At the front of a foam drone's wing seat, two 2.2 x 6.5 mm tapping screws hold down a 1.5 mm saddle plate, and this part gives them their grip. Take the line between the screws as x = 0, forward positive; they stand 15 mm each side of centre. The part lies directly under the plate in a hull pocket that is 5 mm deep and runs from x = -11.1 to 4.1. A servo case 12.2 mm wide passes through on the centreline, from x = -1.6 forward. A wing lug 3 mm thick reaches 4 mm below the plate, with its front face at x = -9.5. The plate's own slot clears the lug by 0.3 mm at the sides and in front. The plate brings in 2.3 N of forward thrust. We build 2,000 drones a year, each with one.

Foam can't hold a small screw, so a solid piece has to. ABS sheet 5 mm thick fills the pocket's depth and takes tapping screws directly. Screw length less plate leaves 6.5 - 1.5 = 5 mm, so the screw's point ends level with the underside. The outline is flat and routed with a 2 mm cutter, which needs no mould; a laser would melt ABS this thick and give off hydrogen cyanide. The cutter leaves 1 mm radii in the inner corners of slot and notch, which still clear lug and servo by at least 0.2 mm. The 1.75 mm pilots are drilled.

The piece is 15 mm long and 40 mm wide, with 4 mm corner radii. At least 3 mm of plastic remains round each pilot. A notch 12.8 mm wide clears the servo by 0.3 mm on each side.

At the rear, a slot 4.2 mm wide clears the wing's lug by 0.6 mm at the sides and in front. The lug therefore meets the saddle plate first and never jams here. A bridge of 5.9 mm remains between slot and notch and joins the two screw seats in one piece, so both pilots keep their spacing when it is glued in.

CAD program (build123d, mm):

```python
"""Saddle cleat.

x runs forward, and the line between the screws is at x = 514 here, not 0; z = 0 is the underside.
"""

from build123d import *

SADDLE_FRONT = 518
SADDLE_WIDTH = 40
SADDLE_SCREW_X, SADDLE_SCREW_Y, CLEAT_REAR, CLEAT_THICK, LATCH_NOTCH_X = 514, 15, 503, 5, 511
SLOT_PLAY = 0.3
KEEL_THICK = 3
KEEL_LUG = (501, 504.5)
CLEAT_PILOT = 1.75  # for a 2.2 tapping screw in ABS
SERVO_CASE = (22.8, 12.2, 22.7)


def outline(corners, radius=0):
    with BuildSketch() as sketch:
        area = sum(a[0] * b[1] - b[0] * a[1] for a, b in zip(corners, [*corners[1:], corners[0]]))
        Polygon(*(corners if area > 0 else corners[::-1]), align=None)
        if radius:
            fillet(sketch.vertices(), radius)
    return sketch.face()


def oblong(at, size, radius=0, angle=0):
    return Pos(*at) * Rot(0, 0, angle) * outline([(-size[0] / 2, -size[1] / 2), (size[0] / 2, -size[1] / 2), (size[0] / 2, size[1] / 2), (-size[0] / 2, size[1] / 2)], radius)


with BuildPart() as cleat:
    with BuildSketch():
        add(oblong(((CLEAT_REAR + SADDLE_FRONT) / 2, 0), (SADDLE_FRONT - CLEAT_REAR, SADDLE_WIDTH), 4))
        with Locations((LATCH_NOTCH_X, 0)):
            Rectangle(20, SERVO_CASE[1] + 0.6, align=(Align.MIN, Align.CENTER), mode=Mode.SUBTRACT)
        with Locations((KEEL_LUG[1] + 2 * SLOT_PLAY, 0)):
            Rectangle(10, KEEL_THICK + 4 * SLOT_PLAY, align=(Align.MAX, Align.CENTER), mode=Mode.SUBTRACT)  # for the wing's lug
        with Locations((SADDLE_SCREW_X, SADDLE_SCREW_Y), (SADDLE_SCREW_X, -SADDLE_SCREW_Y)):
            Circle(CLEAT_PILOT / 2, mode=Mode.SUBTRACT)
    extrude(amount=CLEAT_THICK)

result = cleat.part
```
